Job: join the pull rod of a spring balancer to a pin on a robot's lower arm. Datum: the pin's axis, in the middle of the bearing.

On the pin sits a sealed spherical roller bearing. Its outer ring is 100 across and 36 wide; it is pressed into your part and greased through it. The bearing's inner ring stands between two fork cheeks 65 apart, and your part swings between them.

The rod is 60 thick and ends 150 from the pin's axis. An M27 × 2 stud, 80 long, sticks halfway out of it and is tightened to 150 kN, so that rod and eye never part. The springs pull with 30 to 64 kN, changing with every cycle. 300 a year.

The pull never reverses, but it swings with each cycle, so I keep the stresses low and the shape simple: a flat eye, milled from a block of C45.

It is 44 wide, which leaves about 10 to each cheek. Round the bearing it has a radius of 80, so 30 of metal stands on each side: 64,000 / (2 × 30 × 44) = 24 MPa. The neck is 72 by 44. Beside the stud's hole it sees 25 MPa from the springs.

The bearing's seat is bored to 99.98, a light press fit, and ends at a shoulder with a 90 bore, which fixes the ring's place. The M27 thread is 46 deep for the stud's 40.

A grease nipple lies sunk in a 20 mm well in the crown, and a 4 mm hole leads from it to the outer ring.

The model, in FreeCAD:

```python
"""Rod eye."""

import math
import FreeCAD as App
import Part
from FreeCAD import Vector

TIGHT = 0.02  # interference of the bearing's outer ring in its seat
PITCH = {3: 0.5, 4: 0.7, 5: 0.8, 6: 1, 8: 1.25, 10: 1.5, 12: 1.75, 16: 2, 20: 1.5, 24: 3, 27: 2}  # by thread size; M20 and M27 are fine threads


def polar(r, angle):
    return Vector(r * math.cos(math.radians(angle)), r * math.sin(math.radians(angle)), 0)


EYE_R = 80
EYE_WIDTH = 44
EYE_SHANK = 150
STUD = 27


def pilot_hole(d, depth):
    """Diameter and full depth of the drill that goes first."""
    return round(d - PITCH[d] + 0.001, 1), depth + 2 * PITCH[d]


def spun(profile, at, way):
    """A profile of (radius, height), revolved."""
    points = [Vector(r, 0, h) for r, h in profile]
    face = Part.Face(Part.makePolygon(points + points[:1]))
    solid = face.revolve(Vector(0, 0, 0), Vector(0, 0, 1), 360)
    solid.Placement = App.Placement(at, App.Rotation(Vector(0, 0, 1), way))
    return solid


def tapped(at, way, d, depth):
    r = d / 2
    drill, deep = pilot_hole(d, depth)
    return spun([(0, 0.3), (r, 0.3), (r, -depth), (drill / 2, -depth), (drill / 2, -deep), (0, -deep - 0.182 * drill)], at, way)


X, Z = Vector(1, 0, 0), Vector(0, 0, 1)
low, high = polar(EYE_R, -137), polar(EYE_R, 137)
EYE_OUTLINE = [
    Part.LineSegment(Vector(-EYE_SHANK, -36, 0), Vector(-112, -36, 0)),
    Part.Arc(Vector(-112, -36, 0), Vector(-84, -40, 0), low),
    Part.Arc(low, Vector(EYE_R, 0, 0), high),
    Part.Arc(high, Vector(-84, 40, 0), Vector(-112, 36, 0)),
    Part.LineSegment(Vector(-112, 36, 0), Vector(-EYE_SHANK, 36, 0)),
    Part.LineSegment(Vector(-EYE_SHANK, 36, 0), Vector(-EYE_SHANK, -36, 0)),
]
NIPPLE_WELL, NIPPLE_SEAT = 20, EYE_R - 11  # a grease nipple lies sunk in the hole of the eye's crown

# bearing seat, with a lead at its mouth
seat_r = (100 - TIGHT) / 2
seat_depth = EYE_WIDTH / 2 + 18
bearing_seat = spun(
    [(0, -seat_depth), (seat_r, -seat_depth), (seat_r, -1), (seat_r + 1.2, 0.2), (0, 0.2)],
    Vector(0, 0, EYE_WIDTH / 2), Z)

# shoulder
shoulder_depth = EYE_WIDTH / 2 - 17
shoulder = Part.makeCylinder(90 / 2, shoulder_depth + 0.2, Vector(0, 0, -18 - shoulder_depth))

# stud
stud = tapped(Vector(-EYE_SHANK, 0, 0), -X, STUD, 46)

# nipple well, grease nipple and grease way
nipple_well = Part.makeCylinder(NIPPLE_WELL / 2, EYE_R - NIPPLE_SEAT + 0.3, Vector(NIPPLE_SEAT, 0, 0), X)
grease_nipple = tapped(Vector(NIPPLE_SEAT, 0, 0), X, 8, 8)
grease_way = Part.makeCylinder(4 / 2, NIPPLE_SEAT - 48 + 0.3, Vector(48, 0, 0), X)

profile = Part.Face(Part.Wire([curve.toShape() for curve in EYE_OUTLINE]))
profile.translate(Vector(0, 0, -EYE_WIDTH / 2))
eye = profile.extrude(Vector(0, 0, EYE_WIDTH))
for tool in (bearing_seat, shoulder, stud, nipple_well, grease_nipple, grease_way):
    eye = eye.cut(tool)

result = eye
Part.show(result)
```
